A small circuit board rides behind the right shank of a walking exoskeleton and needs a housing. A flat lid, designed separately, will close its outer side.

Measure from the knee axis on the shank's middle plane: rearward, down and outward. The aluminium shank is 44 mm wide, and its outer face lies 10.5 mm out. It has M3 threads 16 mm to the rear, 175 and 197 mm down. A cover over the shank reaches 45 mm to the rear. It has one notch, 19 mm high, centred 186 mm down and open to 22.5 mm out, and the wires from the shank must come through there too.

The board is 27 x 60 x 1.6 mm, with two M3 holes on its long centre line, 40.5 mm apart, the upper one 4.5 mm from the board's upper end. Its plugs need 15 mm above it. One cable leaves downward through an M8 gland. Stay within 100 mm to the rear and between 130 and 260 mm down. It meets rain, sweat and brushwood. Quantity: 20 a year.

The notch decides the shape: the box has to stand behind the cover on a neck that also carries the wires. Printed in nylon powder, box, hollow neck and foot are one piece, with no joint to leak or break.

The foot is 2 mm thick and takes two M3 screws into the shank. The neck is 18 mm high in the 19 mm notch, with a 14 x 8 mm channel inside. The box begins 48 mm to the rear, 3 mm clear of the cover, and ends at 90. Its outline is slanted at the rear with rounded corners, so brushwood slides off.

Walls are 1.5 mm. Two posts carry the board and leave 17.4 mm above it, under the lid. They and three corner bosses have 4 mm holes for heat-set M3 inserts, since threads in nylon wear when a lid is opened often. The gland's hole is in the bottom wall, so water runs down the cable and away from the box.

The neck's channel is open under the cover. Without a drain, rain and sweat that come in there can stand as high as the channel's lower edge, 193 mm down, and drown the lowest 24 mm of the board. So the bottom wall, 17.5 mm below the board, has a 4 mm drain hole beside the gland, 75 mm to the rear. Once the wires are in, the channel is filled round them with neutral-cure silicone; what still seeps in along them leaves by the drain.

The part in build123d (millimetres):

```python
"""Right amplifier box. Origin on the knee axis, in the shank's middle plane: x forward, y up, z outward.
It is drawn first as the left one, with x to the rear, and then mirrored."""

from functools import cache
from build123d import *

CLEAR = {3: 3.4, 4: 4.5, 5: 5.5, 6: 6.6}
WALL = 1.5


def shifted(points, x, y):
    return [(x + p[0], y + p[1]) for p in points]


SHANK_W = 44
SHANK_T = 21
BOX = [(48, -146), (48, -236), (86, -236), (90, -215), (83, -158), (62, -143)]
BOX_LOW, BOX_HIGH, BOX_NECK_Y = -3.5, 22, -186
BOX_SCREWS, BOX_LID_SCREWS = [(16, BOX_NECK_Y + s) for s in (11, -11)], [(56, -150), (54, -230), (82, -229)]
AMPLIFIER_AT = (65.5, -187, 3)
AMPLIFIER_HOLES = [(0, 25.5), (0, -15)]
FOOT_CABLE_AT = (AMPLIFIER_AT[0], 6.8)
GLAND_THREAD = (8, 6)
DRAIN_AT, DRAIN_D = (75, FOOT_CABLE_AT[1]), 4  # x and z in the bottom wall, clear of the gland's nut


def top(z):
    return Plane.XY.offset(z)


def facing(origin, normal):
    return Plane(origin, z_dir=normal)


def above(points, z):
    return [facing((x, y, z), (0, 0, 1)) for x, y in points]


def below(points, z=0):
    return [facing((x, y, z), (0, 0, -1)) for x, y in points]


UP, DOWN = (Align.CENTER, Align.CENTER, Align.MIN), (Align.CENTER, Align.CENTER, Align.MAX)


def drill(mouths, d, depth):
    with Locations(*mouths):
        Cylinder(d / 2, depth, align=DOWN, mode=Mode.SUBTRACT)


def polygon(points, mode=Mode.ADD):
    turn = sum(a[0] * b[1] - a[1] * b[0] for a, b in zip(points, [*points[1:], points[0]]))
    Polygon(*(points if turn > 0 else points[::-1]), align=None, mode=mode)


def panel(x0, x1, y0, y1, r=0, mode=Mode.ADD):
    with Locations(((x0 + x1) / 2, (y0 + y1) / 2)):
        if r:
            RectangleRounded(abs(x1 - x0), abs(y1 - y0), r, mode=mode)
        else:
            Rectangle(abs(x1 - x0), abs(y1 - y0), mode=mode)


def discs(points, r, mode=Mode.ADD):
    with Locations(*points):
        Circle(r, mode=mode)


def round_corners(sketch, inside=0, outside=0):
    """Rounds the sharp corners of a sketch, hollow and proud ones each with their radius."""
    for radius, hollow in ((inside, True), (outside, False)):
        corners = []
        for face in sketch.faces():
            for vertex in face.vertices():
                at = Vector(vertex)
                ways = [e.tangent_at(t) * (1 - 2 * t) for e in face.edges() for t in (0, 1) if (e.position_at(t) - at).length < 1e-4]
                middle = ways[0] + ways[1]
                if middle.length > 0.05 and face.is_inside(at + middle.normalized() * 0.05) != hollow:
                    corners.append(vertex)
        if radius and corners:
            fillet(corners, radius)


@cache
def make_left_amplifier_box():
    """Stands behind the shank on a hollow neck, through which the wires come."""
    face, posts = SHANK_T / 2, shifted(AMPLIFIER_HOLES, *AMPLIFIER_AT[:2])
    with BuildPart() as box:
        with BuildSketch(top(BOX_LOW)) as plan:
            polygon(BOX)
            round_corners(plan, outside=6)
        extrude(amount=BOX_HIGH - BOX_LOW)
        with BuildSketch(top(0.5)):
            panel(SHANK_W / 2 + 3, BOX[0][0], BOX_NECK_Y - 9, BOX_NECK_Y + 9)
        extrude(amount=BOX_HIGH - 0.5)
        with BuildSketch(top(face)):
            panel(11, SHANK_W / 2 + 7, BOX_NECK_Y - 16, BOX_NECK_Y + 16, 3)
        extrude(amount=2)
        with BuildSketch(top(BOX_LOW + WALL)):
            add(plan.sketch_local)
            offset(amount=-WALL)
            discs(BOX_LID_SCREWS, 4.5, Mode.SUBTRACT)
        extrude(amount=BOX_HIGH - BOX_LOW, mode=Mode.SUBTRACT)
        with Locations((38, BOX_NECK_Y, face + 2)):
            Box(30, 14, BOX_HIGH - face - 3.5, align=UP, mode=Mode.SUBTRACT)  # channel, filled with silicone round the wires
        with Locations(*above(posts, BOX_LOW)):
            Cylinder(3.6, AMPLIFIER_AT[2] - BOX_LOW, align=UP)
        drill(above(posts, AMPLIFIER_AT[2]) + above(BOX_LID_SCREWS, BOX_HIGH), 4, 5)  # heat-set inserts
        drill(below(BOX_SCREWS, face), CLEAR[3], 2)
        drill([facing((FOOT_CABLE_AT[0], BOX[1][1], FOOT_CABLE_AT[1]), (0, -1, 0))], GLAND_THREAD[0], WALL)
        drill([facing((DRAIN_AT[0], BOX[1][1], DRAIN_AT[1]), (0, -1, 0))], DRAIN_D, WALL)  # drain
    return box.part


left = make_left_amplifier_box()

with BuildPart() as piece:
    add(left)
    mirror(about=Plane.YZ, mode=Mode.REPLACE)

result = piece.part
```
